- Closes a servo's gearbox, guides its output and mounts it. Datum: lower joint plane, x from the 23 x 12 mm case's middle.
- Host: plate under the joint plane, 2 mm screws at x ±13.8.
- Output, x 5.5, acetal: journal 4.8, spline from z 11.0. Wheel 9.74 across, z 4.25 to 8.75, with a groove 4.8 to 6.5 across, floor at z 7.45.
- Its lug: 31.3° wide, radius 3.25 to 4.8, top z 9.9, along +x at centre. Stop it 95° each way.
- Pin: 1.2, x -0.5, top z 10.3.
- Other wheels: 10.06 across at x 5.5, z 0.35 to 1.35; 9.7 at x -0.5, z 1.7 to 3.9, its 3.77 pinion to z 8.75.
- Lips from below, 4 long, 0.8 high: outer faces x ±11.35, and y ±5.05 at x -6.2.
- Screws: 1.0, (±10, ±4.5), tips z 4.1.
- Foil label: 6.2 x 9.6, 0.1 thick, middle at x -7.3, sunk into the top beside the tower.
- Loads: teeth 38 N, spline 16 N, stop 0.157 N m.
- 500,000 yearly; straight-opening moulds.

The output and the pin's upper end must stay 6.0 mm apart, so one moulding holds both, formed by the same core. The output's sleeve has a 4.88 mm bore and bears over 3.1 mm. It reaches into the wheel's groove, 0.15 mm off its floor, which brings it close to the tooth force. Its wall is only about 0.65 mm; PA6 fills that and runs well against acetal.

The pin ends in a blind socket under a small lobe beside the tower.

Two ribs in the tower stop the lug. The stall torque presses on them with 0.157 / 0.004 = 39 N, over 1.55 x 1.0 mm: 25 MPa.

Side walls are 0.9 mm, thinned to 0.8 round the 10.06 mm wheel. The tabs are 2.3 mm thick, flush with the joint plane, with their screw holes slotted to the ends. Notches under the tabs take the end lips. The case screws cut into 0.8 mm pilots.

The part in build123d (millimetres):

```python
"""Top cover. Heights count from the underside of the whole case: the brief's joint plane is UPPER_SEAM, z 16.9 here."""

from math import cos, radians, sin, tan
from build123d import *

LENGTH, WIDTH = 23.0, 12.0
LOWER_SEAM, UPPER_SEAM, SHOULDER, TOWER_TOP = 5.4, 16.9, 23.8, 27.9
TOP_CORNER = 0.4
EDGE = 0.25
FINE_EDGE = 0.15
BLEND = 0.2
DRAFT = 0.5
SLOPE = tan(radians(DRAFT))
WALL = 0.9
ROOF = 1.1
ROOM_CORNER, ROOT = 0.4, 0.2  # inside radii
DECK_TOP = 15.8  # sunk under the upper seam, which gives the wheels their width
CEILING = SHOULDER - ROOF
TOWER_CEILING = TOWER_TOP - WALL
TOWER_D, LOBE_D, LOBE_BLEND = 11.85, 5.6, 0.4
TOWER_BORE, LOBE_BORE = 10.1, 4.1
TAB_SPAN, TAB_THICK, TAB_PITCH, TAB_HOLE, TAB_SLOT = 32.5, 2.3, 27.6, 2.0, 1.3
LABEL_CORNER = 0.2
TOP_LABEL_X = -7.3
RECESS, RECESS_DEEP = (6.7, 10.1), 0.2
END_PLAY = 0.15
JOURNAL_PLAY = 0.08
PILOT_PLAY = 0.02
SEAM_PLAY = 0.05
LEAD_IN = 0.3
RIM_GAP = 0.1
SKIRT_Z = LOWER_SEAM + RIM_GAP
LIP_HIGH = 0.8
LIP_LONG = 4.0
END_LIP_X = LENGTH / 2 - (UPPER_SEAM - SKIRT_Z) * SLOPE - SEAM_PLAY
SCREW_X, SCREW_Y = 10.0, 4.5
SCREWS = [(i * SCREW_X, j * SCREW_Y) for i in (-1, 1) for j in (-1, 1)]
SCREW_CLEAR = 1.2
SCREW_PILOT = 0.8
PILOT_FROM = 17.6
PILOT_TO = 21.8
POST = 1.15
STAGES = [(0.2, 9, 48, 0.5), (0.25, 9, 39, 0.6), (0.3, 9, 31, 0.4), (0.4, 7, 23, 0.3)]
TIPS = [(2.34, 9.9), (2.96, 10.06), (3.49, 9.7), (3.77, 9.74)]
CENTRES = [module * (pinion + wheel) / 2 for module, pinion, wheel, _ in STAGES]
OUTPUT_X = 5.5
PIN_X = OUTPUT_X - CENTRES[3]
FACES, DECK_GAP, WHEEL_GAP, TIP_GAP = [0.8, 1.0, 2.2, 4.5], 0.3, 0.35, 0.17  # widths of the four wheels, and the room under and round them
GEAR_1_Z, GEAR_2_Z, GEAR_3_Z, OUTPUT_Z = (DECK_TOP + DECK_GAP + WHEEL_GAP * k + sum(FACES[:k]) for k in range(4))
TRAIN_TOP = OUTPUT_Z + FACES[3]
PIN_D, PIN_LENGTH, PIN_Z, PIN_END_ROOM = 1.2, 14.0, 13.2, 0.1
SPLINE_D = 4.8
SLEEVE_D, SLEEVE_Z = 6.2, 24.5  # the plain bearing reaches down into the wheel, close to the tooth load
TRAVEL, OVERTRAVEL = 90, 5  # each way: as driven, and from there to the stop
LUG_RADIUS, LUG_ANGLE, STOP_ANGLE = 4.8, 2 * 360 / STAGES[3][2], 20  # the lug fills two gaps that never mesh
UNDER_TOP = (Align.CENTER, Align.CENTER, Align.MAX)


def level(z, x=0):
    """A sketch plane at that height, its origin on the axis at x."""
    return Plane(origin=(x, 0, z))


def edges_at(part, z):
    return part.edges().filter_by(Plane.XY).filter_by_position(Axis.Z, z - 0.01, z + 0.01)


def from_below(x, y, z):
    """The place of a hole that is sunk upward."""
    return Location((x, y, z), (180, 0, 0))


def lead_in_hole(diameter, depth):
    """A bore with a steep lead-in, which leaves the face round it wide."""
    CounterSinkHole(diameter / 2, diameter / 2 + LEAD_IN * tan(radians(30)), depth, 60)


def polar(radius, angle):
    return Vector(radius * cos(angle), radius * sin(angle))


def plan_outline(inset, length=LENGTH):
    """The case's outline, set in all round."""
    with BuildSketch() as plan:
        RectangleRounded(length - 2 * inset, WIDTH - 2 * inset, TOP_CORNER)
    return plan.sketch


def room_outline(post, wall=WALL, front=None):
    """The inside of a shell, or its part behind front, less a screw post of that radius in each corner."""
    reach = 2  # a post runs on into both walls
    rear, side = LENGTH / 2 - wall, WIDTH / 2 - wall
    front = -rear if front is None else front
    with BuildSketch() as room:
        with Locations((front, 0)):
            Rectangle(rear - front, 2 * side, align=(Align.MIN, Align.CENTER))
        with GridLocations(2 * (SCREW_X + reach), 2 * (SCREW_Y + reach), 2, 2):
            RectangleRounded(2 * (reach + post), 2 * (reach + post), post, mode=Mode.SUBTRACT)
        fillet([v for v in room.vertices() if min(rear - abs(v.X), side - abs(v.Y)) < 0.01], ROOM_CORNER)
    return room.sketch


def drafted_room(outline, height):
    """The hollow that a core leaves, rising from its mouth."""
    with BuildPart() as room:
        extrude(outline, height)
        draft(room.faces() - room.faces().filter_by(Plane.XY), Plane.XY, DRAFT)
        fillet(edges_at(room, height), ROOT)
    return room.part


def foot_blend(outline, within):
    """The blend round the foot of an upright wall, as far as it lies within the face that the wall stands on."""
    with BuildPart() as blend:
        Box(2 * TAB_SPAN, 2 * TAB_SPAN, BLEND, align=UNDER_TOP)
        extrude(outline, 2 * BLEND, taper=DRAFT)
        fillet([e for e in edges_at(blend, 0) if e.center().length < TAB_SPAN / 2], BLEND)
        extrude(within, 2 * BLEND, mode=Mode.INTERSECT)
    return blend.part


def lobes_outline(tower, lobe):
    """Two circles, round the output and the gear pin, blended where they meet."""
    with BuildSketch() as lobes:
        with Locations((OUTPUT_X, 0)):
            Circle(tower / 2)
        with Locations((PIN_X, 0)):
            Circle(lobe / 2)
        split(bisect_by=Plane.ZX)
        fillet(lobes.vertices().sort_by(Axis.Y)[-1], LOBE_BLEND)
        mirror(about=Plane.ZX)
    return lobes.sketch


def sector_outline(inner, outer, middle, angle):
    ends = [radians(middle + k * angle / 2) for k in (-1, 0, 1)]
    with BuildSketch() as sector:
        with BuildLine():
            outside = ThreePointArc(*[polar(outer, a) for a in ends])
            inside = ThreePointArc(*[polar(inner, a) for a in ends])
            Line(outside @ 0, inside @ 0)
            Line(outside @ 1, inside @ 1)
        make_face()
    return sector.sketch


sunk = 2 * EDGE  # the tower starts under the shoulder's rounded edge, and so runs out into the sides
tab_top, socket_z = UPPER_SEAM + TAB_THICK, TRAIN_TOP + END_PLAY
with BuildPart() as cover:
    # Tabs
    with BuildSketch(level(UPPER_SEAM)) as tabs:
        Rectangle(TAB_SPAN, WIDTH)
        with GridLocations(TAB_SPAN, 0, 2, 1):
            Rectangle(TAB_SPAN - TAB_PITCH, TAB_SLOT, mode=Mode.SUBTRACT)
        with GridLocations(TAB_PITCH, 0, 2, 1):
            Circle(TAB_HOLE / 2, mode=Mode.SUBTRACT)
        fillet([v for v in tabs.vertices() if abs(v.X) > TAB_SPAN / 2 - 0.01], EDGE)
    extrude(amount=TAB_THICK, taper=DRAFT)
    fillet(edges_at(cover, tab_top), FINE_EDGE)
    # Gearbox, tower and the label's recess
    with BuildSketch(level(UPPER_SEAM)):
        RectangleRounded(LENGTH, WIDTH, TOP_CORNER)
    extrude(amount=SHOULDER - UPPER_SEAM, taper=DRAFT)
    fillet(edges_at(cover, SHOULDER), EDGE)
    with BuildSketch(level(SHOULDER - sunk)):
        add(lobes_outline(TOWER_D, LOBE_D))
    extrude(amount=TOWER_TOP - SHOULDER + sunk, taper=DRAFT)
    fillet(edges_at(cover, TOWER_TOP), EDGE)
    with BuildSketch(level(SHOULDER, TOP_LABEL_X)):
        RectangleRounded(*RECESS, LABEL_CORNER)
    extrude(amount=-RECESS_DEEP, mode=Mode.SUBTRACT)
    # Blends at the roots of the tabs and round the foot of the tower
    with Locations((0, 0, tab_top)):
        add(foot_blend(plan_outline(SEAM_PLAY), plan_outline(EDGE, TAB_SPAN)))
    with Locations((0, 0, SHOULDER)):
        add(foot_blend(lobes_outline(TOWER_D - SEAM_PLAY, LOBE_D - SEAM_PLAY), plan_outline(EDGE + RIM_GAP)))
    # Room for the gears, wider round the second wheel
    with Locations((0, 0, UPPER_SEAM)):
        add(drafted_room(room_outline(POST), CEILING - UPPER_SEAM), mode=Mode.SUBTRACT)
    with BuildSketch(level(UPPER_SEAM, OUTPUT_X)):
        Circle(TIPS[1][1] / 2 + TIP_GAP)
    extrude(amount=GEAR_3_Z + END_PLAY - UPPER_SEAM, taper=DRAFT, mode=Mode.SUBTRACT)
    with BuildSketch(level(CEILING - ROOT)):
        add(lobes_outline(TOWER_BORE, LOBE_BORE))
    extrude(amount=socket_z - CEILING + ROOT, taper=DRAFT, mode=Mode.SUBTRACT)
    # Race of the stop lug, with a rib beyond each end of the travel
    with BuildSketch(level(socket_z, OUTPUT_X)):
        Circle(LUG_RADIUS + ROOT)
        with Locations((PIN_X - OUTPUT_X, 0)):
            Circle(PIN_D / 2 + WALL, mode=Mode.SUBTRACT)
    extrude(amount=TOWER_CEILING - socket_z, mode=Mode.SUBTRACT)
    fillet(edges_at(cover, TOWER_CEILING), ROOT)
    with BuildSketch(level(TOWER_CEILING, OUTPUT_X)):
        for side in (-1, 1):
            add(sector_outline(SPLINE_D / 2, TOWER_BORE / 2 + ROOT, side * (TRAVEL + OVERTRAVEL + (LUG_ANGLE + STOP_ANGLE) / 2), STOP_ANGLE))
    extrude(amount=socket_z - TOWER_CEILING)
    # Output bearing, socket of the gear pin, notches of the end lips and screw pilots
    with BuildSketch(level(TOWER_CEILING, OUTPUT_X)):
        Circle(SLEEVE_D / 2)
    extrude(amount=SLEEVE_Z - TOWER_CEILING, taper=DRAFT)
    with Locations(from_below(OUTPUT_X, 0, SLEEVE_Z)):
        lead_in_hole(SPLINE_D + JOURNAL_PLAY, TOWER_TOP - SLEEVE_Z)
    with Locations(from_below(PIN_X, 0, socket_z)):
        CounterSinkHole((PIN_D + PILOT_PLAY) / 2, PIN_D / 2 + LEAD_IN, PIN_Z + PIN_LENGTH + PIN_END_ROOM - socket_z, 130)
    with BuildSketch(level(UPPER_SEAM)):
        Rectangle(2 * (END_LIP_X + SEAM_PLAY), LIP_LONG + 2 * SEAM_PLAY)
    extrude(amount=LIP_HIGH + RIM_GAP, mode=Mode.SUBTRACT)
    with Locations(*[from_below(x, y, UPPER_SEAM) for x, y in SCREWS]):
        CounterBoreHole(SCREW_PILOT / 2, SCREW_CLEAR / 2, PILOT_FROM - UPPER_SEAM, PILOT_TO - UPPER_SEAM)

result = cover.part
```
